A vertical lift screw is driven by a belt inside a flat housing. The lid closes the housing, supports the screw's lower end beside its pulley and carries the motor's sliding plate.

Datum: the screw's axis, on the lid's upper face.
- Housing: x −172 to 32, y −97 to 20. M4 threads at (−167.5, −92.5), (−167.5, 10), (−118, −92.5), (−45, −92.5), (27.5, −92.5), (27.5, −39).
- Drive block above: 38.2 mm socket, 2 mm deep; M5 threads at (±23.6, −23.6) and (±24, 9), reached from below.
- Bearing 6 × 19 × 6 mm, its top at the datum; it must not fix the screw endways.
- The screw's pulley turns 9.3 mm below the datum.
- Motor shaft at (−140, −58), moving 2 mm toward −x and 7 mm toward +x. Its 26 mm pulley goes in from above.
- Motor plate: M5 clamping screws at (−99, −41) and (−99, −75).
- Belt pull: 105 N at stall. Quantity: one.

The lid ties three things together: drive block, screw bearing and motor. It is one 8 mm plate of 6061 with its boss, 9.6 mm high in all, milled from 12 mm stock so that the bearing's seat and the locating boss come from one set-up and share an axis. The 8 mm leave 1.3 mm above the pulley.

The boss is 38.1 mm in diameter and 1.6 mm high, and enters the drive block's socket. The 19 mm seat runs down through it to 6.5 mm below the face, 0.5 mm deeper than the bearing, so the outer ring can float. A lip with a 16 mm hole remains underneath.

The block's four screws come from below, where the belt passes 3 mm under the lid. Their button heads are therefore sunk 3.15 mm.

The motor's window is 41 × 32 mm: 32 mm lets the 26 mm pulley through, and the other 9 mm are the motor's stroke. The two M5 threads for the motor plate are cut in the lid.

The model, in CadQuery:

```python
"""Belt lid. The screw's axis stands at x = 0, y = 299; the lid's upper face is z = 0."""

import math
import cadquery as cq


def polar(r, angle, centre=(0, 0)):
    return centre[0] + r * math.cos(math.radians(angle)), centre[1] + r * math.sin(math.radians(angle))


def pair(x, y):
    return [(x, y), (-x, y)]


CLEAR = {3: 3.4, 4: 4.5, 5: 5.5, 6: 6.6}  # ISO 273, medium
COUNTERBORE = {3: 6.5, 4: 8, 5: 10, 6: 11}
BUTTON_HEAD = {3: (5.7, 1.65, 2), 4: (7.6, 2.2, 2.5), 5: (9.5, 2.75, 3)}  # ISO 7380: head, height, key
SUNK = 0.4  # a counterbored head lies this far under the face
LEAD_IN = 0.5
N23_P = 47.14
N23_PILOT = 38.1
PILOT_H = 1.6
B626 = (6, 19, 6)
POCKET_CORNER = 12
SCREW_Z = 21
DRIVE_LID_HOLES = pair(N23_P / 2, SCREW_Z + N23_P / 2) + pair(24, 12)
END_FLOAT = 0.5
LIFT_BACK = 320
TRAY_LEFT = -172
TRAY_RIGHT = 32
TRAY_FRONT = 202
TRAY_BACK = 319
LID_T = 8
TRAY_WALL = 9
LID_LEFT, LID_RIGHT, LID_FRONT = TRAY_LEFT + TRAY_WALL / 2, TRAY_RIGHT - TRAY_WALL / 2, TRAY_FRONT + TRAY_WALL / 2
LID_SCREWS = [(LID_LEFT, y) for y in (LID_FRONT, 309)] + [(x, LID_FRONT) for x in (-118, -45)] + [(LID_RIGHT, y) for y in (LID_FRONT, 260)]
LID_BEARING_DEEP, LID_LIP_D = 6, 16
LIFT_SCREW = (0, LIFT_BACK - SCREW_Z)
BELT_PITCH = 3
BELT_TEETH = 125
BELT_ANGLE = 202.5
PULLEY_TEETH = 24
BELT_CENTRES = BELT_PITCH * (BELT_TEETH - PULLEY_TEETH) / 2
LIFT_MOTOR = polar(BELT_CENTRES, BELT_ANGLE, LIFT_SCREW)
BELT_SLACK = 7
BELT_TAKE_UP = 2
TENSION_SCREWS, MOTOR_WINDOW = [(41, 17), (41, -17)], 32  # from the motor's shaft


def level(z):
    return cq.Workplane("XY", origin=(0, 0, z))


LID_BLOCK_SCREWS = [(-y, LIFT_BACK - z) for y, z in DRIVE_LID_HOLES]
LID_TENSION_SCREWS = [(LIFT_MOTOR[0] + x, LIFT_MOTOR[1] + y) for x, y in TENSION_SCREWS]
MOTOR_STROKE, STROKE_MIDDLE = BELT_SLACK + BELT_TAKE_UP, (BELT_SLACK - BELT_TAKE_UP) / 2
LID_SINK = BUTTON_HEAD[5][1] + SUNK

pilot = (
    level(0)
    .pushPoints([LIFT_SCREW])
    .circle(N23_PILOT / 2)
    .extrude(PILOT_H)
    .faces(">Z")
    .edges()
    .chamfer(0.3)
)

window = (
    level(-LID_T)
    .moveTo(LIFT_MOTOR[0] + STROKE_MIDDLE, LIFT_MOTOR[1])
    .rect(MOTOR_WINDOW + MOTOR_STROKE, MOTOR_WINDOW)
    .extrude(LID_T)
    .edges("|Z")
    .fillet(POCKET_CORNER)
)

lid = (
    level(0)
    .moveTo((TRAY_LEFT + TRAY_RIGHT) / 2, (TRAY_FRONT + TRAY_BACK) / 2)
    .rect(TRAY_RIGHT - TRAY_LEFT, TRAY_BACK - TRAY_FRONT)
    .extrude(-LID_T)
    .edges("|Z")
    .fillet(2)
    .union(pilot)
    .cut(window)
    .pushPoints(LID_SCREWS)
    .hole(CLEAR[4])
    .pushPoints(LID_TENSION_SCREWS)
    .hole(5)
)

# Fitting bore, with its lead-in.
lid = (
    lid.copyWorkplane(level(PILOT_H))
    .pushPoints([LIFT_SCREW])
    .hole(B626[1], PILOT_H + LID_BEARING_DEEP + END_FLOAT)
    .faces(">Z")
    .edges(cq.selectors.RadiusNthSelector(0))
    .chamfer(LEAD_IN)
    .pushPoints([LIFT_SCREW])
    .hole(LID_LIP_D)
)

lid = (
    lid.pushPoints(LID_BLOCK_SCREWS)
    .hole(CLEAR[5])
    .copyWorkplane(level(-LID_T))
    .pushPoints(LID_BLOCK_SCREWS)
    .circle(COUNTERBORE[5] / 2)
    .cutBlind(LID_SINK)
)

result = lid
```
